Pulling on a servo motor's shaft tries to draw its front bearing out of the flange. A part is needed to hold the bearing's outer ring in. Heights are from the bearing's front face, plus outward.

- Outward force: 590 N.
- Outer ring: face from about 62 to 72 mm diameter; bearing width may be up to 0.12 mm under size.
- Inner ring: turns, up to 43.5 mm diameter. With this part in place, a 45 mm pressing sleeve and then a circlip must still pass.
- Flange recess: 96.2 mm diameter, floor at −0.2 mm, front edge at +4.0 mm. Nothing may stand beyond that edge, because the customer's machine lies there.
- Flange threads: three M4, 9 mm deep, equally spaced on an 83 mm circle.
- Damp air can reach it. 20,000 a year.

The part is a flat ring loaded in bending, so it is blanked from 3.5 mm C45 plate and zinc plated against damp. A 4 mm plate would use the whole depth up to the recess's edge. It would leave nothing for the plate's thickness tolerance or for the zinc, some 0.02 mm over both faces, so it could stand beyond the edge and keep the motor from seating on the customer's machine. The 3.5 mm plate leaves 0.5 mm.

The outside is 96 mm, a loose fit in the recess. The 50 mm bore clears the turning inner ring by 3.25 mm all round and passes the sleeve and circlip.

Three 4.5 mm holes are countersunk to 9 mm so the M4 heads lie flush. Each screw carries about 197 N, some 8 mm outside the middle of the ring's face. Over a 20 mm width of plate that is roughly 39 MPa from the pull alone; tightening the screws adds far more to it. At 1 N m each M4 pulls with about 1250 N, which by the same sum is 245 MPa in the 3.5 mm plate. Together that is 284 MPa, under the 340 MPa or so at which normalised C45 yields, so the screws are tightened to 1 N m and no more.

The faces are plain, with no step. The recess floor lies 0.2 mm below a full-width bearing. Even one 0.12 mm narrow stands 0.08 mm proud, so the plate always clamps the bearing before it meets the flange.

The model, in build123d:

```python
"""Bearing retainer."""

import math
from build123d import *

RETAINER_D, RETAINER_BORE, RETAINER = 96, 50, 3.5  # its bore passes the press sleeve and the circlip; its front stays 0.5 inside the recess's edge
RETAINER_CIRCLE, RETAINER_SCREW_ANGLE = 83, 105  # the angle is that of the first screw, in degrees
RETAINER_HOLE = 4.5
RETAINER_SINK = 9


def polar(radius, angle):
    return radius * math.cos(math.radians(angle)), radius * math.sin(math.radians(angle))


RETAINER_SCREWS = [polar(RETAINER_CIRCLE / 2, RETAINER_SCREW_ANGLE + 120 * k) for k in range(3)]

with BuildPart() as plate:
    with BuildSketch():
        Circle(RETAINER_D / 2)
        Circle(RETAINER_BORE / 2, mode=Mode.SUBTRACT)
    extrude(amount=RETAINER)
    with Locations([(x, y, RETAINER) for x, y in RETAINER_SCREWS]):
        CounterSinkHole(RETAINER_HOLE / 2, RETAINER_SINK / 2, counter_sink_angle=90)

result = plate.part
```
